Inside a mobile robot, a motor controller needs a cover that keeps fingers and loose cables off it from above and from outboard but lets its heat out. Take as datum the line of two M4 threads in a horizontal steel lip, 128 mm apart. The controller is centred between them, 68 mm outboard, and is 112 mm long. It stands on a tray 92 mm below the lip's top, and the tray's edge is 118 mm outboard. Between the threads a plate 92 mm long lies on the lip and reaches 13 mm outboard; it must stay removable. There is no load beyond a hand's touch. Dry interior; 300 a year.

Two sides need closing, the top and the outer flank, so one sheet with one fold is enough. The top rests on the lip, and the flank stands on the tray's edge 92 mm below, so two screws hold it.

With no load to carry, 1.5 mm galvanised sheet does, and it needs no paint. The cover is 160 mm long, 24 mm more than the controller at each end.

A notch 96 mm long leaves 2 mm at each end of the plate on the lip and turns the inner edge into two ears, one for each screw. The plate can then be lifted out with the cover in place.

For the heat, the laser cuts 116 holes of 5 mm in staggered rows over the controller, about 2,280 mm² in all. They are too small for a finger.

The model, in CadQuery:

```python
"""Controller cover. The line of the two threads is x = 65, and +x points outboard; y = 0 is midway between them, z = 0 the lip's top."""

import cadquery as cq

SHEET = 2
TUB_X = 82
RAIL_H = 94
RAIL_LIP_X = 54
RAIL_TRAY_X = 183
BAY_X = 133
BRIDGE_L = 92
BRIDGE_SCREW_X = 65
COVER_L, COVER_T, COVER_SCREW_Y, VENT_D, VENT_PITCH = 160, 1.5, 64, 5, 10

COVER_SCREWS = [(BRIDGE_SCREW_X, j * COVER_SCREW_Y) for j in (-1, 1)]
VENTS = [
    (BAY_X + i * VENT_PITCH, (j + i % 2 / 2) * VENT_PITCH)
    for i in (-4, -3, -2, -1, 1, 2, 3, 4)
    for j in range(-7, 8 - i % 2)
]

# The folded sheet; its bend has an inner radius of one thickness
cover = (
    cq.Workplane("XZ")
    .moveTo(RAIL_LIP_X + 2, 0)
    .lineTo(RAIL_TRAY_X - 2 * COVER_T, 0)
    .tangentArcPoint((COVER_T, -COVER_T))
    .lineTo(RAIL_TRAY_X - COVER_T, SHEET - RAIL_H)
    .lineTo(RAIL_TRAY_X, SHEET - RAIL_H)
    .lineTo(RAIL_TRAY_X, -COVER_T)
    .tangentArcPoint((-2 * COVER_T, 2 * COVER_T))
    .lineTo(RAIL_LIP_X + 2, COVER_T)
    .close()
    .extrude(COVER_L / 2, both=True)
)

# Notch around the bridge
notch = (
    cq.Workplane("XY")
    .box(TUB_X, BRIDGE_L + 4, 10, centered=(False, True, True))
    .edges("|Z")
    .fillet(3)
)

# Screw holes and vents
result = (
    cover.cut(notch)
    .copyWorkplane(cq.Workplane("XY", origin=(0, 0, COVER_T)))
    .pushPoints(COVER_SCREWS)
    .hole(5)
    .copyWorkplane(cq.Workplane("XY", origin=(0, 0, COVER_T)))
    .pushPoints(VENTS)
    .hole(VENT_D)
)
```
